A 14.7 kg servo motor stands on this piece, shaft down, and turns a robot's waist by belt. Datum: the motor's axis and the face it stands on; x forward, y outward.
- Motor: 130 mm square flange, 110 mm pilot, four M8 on 145 mm at the flange's corners.
- Driven pulley: at x 235, y -177. The motor must move 6 mm toward it to free the belt, and 3 mm away to tighten.
- The motor's pulley begins 31 mm below the face. The belt's middle is 49 mm below and pulls with up to 2 kN.
- Support: a frame wall from y -7.2 to 7.8, with a window from x -71.9 to 87.1.
- A lift carriage passes inside the wall; its front face is at x -70.4.
- 200 needed each year.

Setting the plate through the window puts the wall almost under the motor's axis, so the motor's weight hardly bends it. What bends it is the belt: 2 kN, 39 mm below the plate's middle, is 78 N m. At the wall the pilot's slot leaves 41 mm of the width, and 41 × 20² / 6 gives 29 MPa. With 20 mm there are still 11 mm down to the pulley.

S235 plate is laser-cut to 158.8 mm, 0.1 mm short of the window at each end, so the window places it fore and aft for welding; a fixture must set its height and how far it stands out through the wall. It reaches 74 mm to each side of the motor's axis. The inner part is cut back to x -67.9, which leaves 2.5 mm to the passing carriage.

The slots for pilot and screws are milled, 9 mm longer than round holes and along the belt.

The part in OpenSCAD (millimetres):

```openscad
// Motor shelf. The origin lies on the driven pulley's axis, at the plate's underside; the motor's axis is at x -235.1, y 177.2, and the motor stands on z = 20.

$fn = 192;
eps = 0.01;

CLEAR_8 = 9;
SEAM_GAP = 0.1;
WALL_Y = 170;
COLUMN_X = -400;
COLUMN_T = 25;
MOTOR_BAY = [-307, -148];  // from x, to x
DRIVE_T = 20;
LIFT_RAIL_TOP = 45;
LIFT_X = -388;
LIFT_SADDLE_T = 24.5;
LIFT_SADDLE_X = COLUMN_X + COLUMN_T + LIFT_RAIL_TOP;
MOTOR_PILOT = 110;
MOTOR_PCD = 145;
WAIST_BELT_CENTRES = 294.41;
LIFT_BELT_CENTRES = 234;
// a motor's travel in its slots; only its own pulley has flanges, so the slack belt slides onto the other
BELT_SLACKEN = 6;
BELT_TAKE_UP = 3;
MOTOR_X = (pow(WAIST_BELT_CENTRES, 2) - pow(LIFT_BELT_CENTRES, 2) + pow(LIFT_X, 2)) / (2 * LIFT_X);
MOTOR_Y = sqrt(pow(WAIST_BELT_CENTRES, 2) - pow(MOTOR_X, 2));

MOTOR_PLATE_EDGE = MOTOR_Y + 74;

left = MOTOR_BAY[0] + SEAM_GAP;
right = MOTOR_BAY[1] - SEAM_GAP;
inner = 2 * MOTOR_Y - MOTOR_PLATE_EDGE;
clear = LIFT_SADDLE_X + LIFT_SADDLE_T + 2.5;

function polar(radius, angle, about = [0, 0]) = about + radius * [cos(angle), sin(angle)];

module slot(travel, d, heading) {
    rotate(heading)
        hull()
            for (x = [-travel / 2, travel / 2])
                translate([x, 0]) circle(d = d);
}

// Slots for a motor's pilot and screws, along its belt to the `driven` pulley.
module motor_slots(at, driven, thickness) {
    heading = atan2(driven[1] - at[1], driven[0] - at[0]);
    middle = polar((BELT_SLACKEN - BELT_TAKE_UP) / 2, heading, at);
    travel = BELT_SLACKEN + BELT_TAKE_UP;

    translate([0, 0, -eps])
        linear_extrude(thickness + 2 * eps) {
            translate(middle) slot(travel, MOTOR_PILOT + 0.6, heading);
            for (k = [0:3])
                translate(polar(MOTOR_PCD / 2, 45 + 90 * k, middle))
                    slot(travel, CLEAR_8, heading);
        }
}

difference() {
    linear_extrude(DRIVE_T)
        polygon([
            [right, inner],
            [right, MOTOR_PLATE_EDGE],
            [left, MOTOR_PLATE_EDGE],
            [left, WALL_Y],
            [clear, WALL_Y],
            [clear, inner]
        ]);
    motor_slots([MOTOR_X, MOTOR_Y], [0, 0], DRIVE_T);
}
```
